A palletizing robot stands on a low welded floor frame. Its column is bolted to a 6 mm stainless deck, and this member carries the deck between the frame's two long side tubes.

- The side tubes are stainless 304, 100 mm high, with inner faces 510 mm apart.
- The deck's underside is 94 mm above the floor. Stay at least 10 mm off the floor, which may be uneven.
- Worst load: 3 kN downward at mid-length, when the arm stops hard.
- Sag under that load: at most 0.2 mm, since the arm reaches out 1.3 m and magnifies any tilt.
- The frame is wiped down wet.
- Four are used in each frame, 600 a year.

Sag decides this part, so it should be deep and hollow. The room under the deck is 84 mm, and I take a standard 80 x 40 mm tube with a 3 mm wall, on edge. That leaves 14 mm to the floor.

With I = 531,000 mm⁴, rounded corners included, 3 kN at the middle of 510 mm bends it by 3000 x 510³ / (48 x 193,000 x 531,000) = 0.08 mm. The stress is 382,500 / 13,280 = 29 MPa, so strength is no concern.

It is 304, like the deck and side tubes, so that it welds to both and does not rust when wiped wet. Each piece is sawn square to 510 mm and needs no holes. It is passivated after welding.

The part in build123d (millimetres):

```python
"""Cross rail. It runs along x from its sawn end, z up; z = 0 is its mid-height, 54 mm above the floor."""

from build123d import *

BASE_W = 610
RAIL_W = 50
RAIL_WALL = 3
CROSS_W = 40
CROSS_H = 80
DECK_W = BASE_W - 2 * RAIL_W
PITCH = {2: 0.4, 3: 0.5, 4: 0.7, 5: 0.8, 6: 1, 8: 1.25, 12: 1.75, 16: 2}


def drill(*groups):
    """Cuts holes in the part being built. A thread's core hole runs three pitches past it."""
    for holes in groups:
        mouth = [(holes.sink + 1, 0.5), (holes.d, (holes.d - holes.sink) / 2)] if holes.sink else [(holes.d, 0.5)]
        pitch = (holes.pitch or PITCH[holes.d]) if holes.kind == "tap" else 0
        core = [(holes.d - pitch, -holes.depth), (holes.d - pitch, -holes.depth - 3 * pitch)] if pitch else []
        profile = [(0, 0.5), *mouth, (holes.d, -holes.depth), *core, (0, -holes.depth - 3 * pitch)]
        with Locations(*holes.spots):
            add(Solid.revolve(outline(corners(profile), Plane.XZ.rotated((0, 0, 40))), 360, Axis.Z), mode=Mode.SUBTRACT)


def corners(profile):
    """A turned profile of (diameter, z) or (diameter, z, chamfer) as points (r, z)."""
    points, out = [Vector(p[0] / 2, p[1]) for p in profile], []
    for k, (p, given) in enumerate(zip(points, profile)):
        neighbours = (points[k - 1], points[(k + 1) % len(points)])
        out += [p + (q - p).normalized() * given[2] for q in neighbours] if len(given) > 2 else [p]
    return [(round(p.X, 4), round(p.Y, 4)) for p in out]


def outline(points, plane=Plane.XY):
    face = Face(Wire.make_polygon(points))
    return plane * (face if face.normal_at().Z > 0 else -face)


w = CROSS_W
h = CROSS_H
length = DECK_W
holes = ()

with BuildPart() as rail:
    with BuildSketch(Plane.YZ):
        RectangleRounded(w, h, RAIL_WALL + 2)
        RectangleRounded(w - 2 * RAIL_WALL, h - 2 * RAIL_WALL, 2, mode=Mode.SUBTRACT)
    extrude(amount=length)
    drill(*holes)

result = rail.part
```
